Eight uprights join the floor and top plates of a mobile robot's frame, both of mild steel. One drawing must serve all eight places; 320 are needed a year.
- Datum: top of the floor plate, z up. The top plate's underside is at z 482.
- Horizontal frame members, 25 mm deep, butt against the sides at z 32 and z 234.5. Their outer faces lie against the sheet skin, and so must the post's.
- The skin is held by M5 screws at z 95, 214, 268 and 381, on the post's centreline. They are undone in service, and only the outside can be reached.
- A cable clamp takes one M5 screw on the opposite face at z 280.
- When the robot hangs from two of its lifting eyes, a post carries 1,000 N in tension. At the four end posts, the eye's nut is welded to the face opposite the skin, from z 452 to 482, with its axis 21 mm from the post's.

The post is a plain length of 25 × 25 × 2.5 mm square tube in S235, sawn to 482 mm and welded at both ends. The 25 mm section matches the members that meet it, so both faces come out flush.

Strength does not decide the section. With a screw hole taken out, about 200 mm² remains, and 1,000 N gives 5 MPa. The eye pulls 21 mm off the post's axis, which adds at most 21 N m of bending: on a section modulus of about 1,400 mm³, 15 MPa more. The total of 20 MPa is far below the steel's yield of 235 MPa.

The screws decide more. A 2.5 mm wall holds only three turns of an M5 thread, too few for screws that are often undone. The holes are therefore 7 mm, for M5 rivet nuts that are set from outside: four in the skin's face and one opposite. The two nearest nuts, at 268 and 280 mm, come from opposite faces and reach 12 mm deep each, so they pass in the 25 mm tube. Drilling all five holes in every post lets one jig serve all eight places.

The model, in CadQuery:

```python
"""Post."""

import cadquery as cq

HEIGHT = 532
CLEARANCE = 35
LID_WALL = 3
UPPER_SCREW_Z = (311, 424)
SHELL_SCREW_Z = (138, 257)
FLOOR_T, TOP_T, TUBE, TUBE_WALL, TUBE_R = 8, 4, 25, 2.5, 3
FLOOR_Z, TOP_Z = CLEARANCE + FLOOR_T, HEIGHT - LID_WALL - TOP_T
RIVET_NUT = (7, 12, 5)  # M5: hole, length, depth at which its thread starts
CLAMP_Z = 323


def square_tube(length):
    bore = TUBE - 2 * TUBE_WALL
    inside = cq.Workplane("XY").rect(bore, bore).extrude(length).edges("|Z").fillet(TUBE_R - TUBE_WALL)
    return cq.Workplane("XY").rect(TUBE, TUBE).extrude(length).edges("|Z").fillet(TUBE_R).cut(inside)


def in_wall(heights, side):
    """A tube's wall is too thin for a thread: these holes take rivet nuts."""
    return (
        cq.Workplane("XZ", origin=(0, side * TUBE / 2, 0))
        .pushPoints([(0, z - FLOOR_Z) for z in heights])
        .circle(RIVET_NUT[0] / 2)
        .extrude(side * (TUBE_WALL + 1))
    )


def make_post():
    """-y faces the skin."""
    return (
        square_tube(TOP_Z - FLOOR_Z)
        .cut(in_wall(SHELL_SCREW_Z + UPPER_SCREW_Z, -1))
        .cut(in_wall([CLAMP_Z], 1))
    )


result = make_post()
```
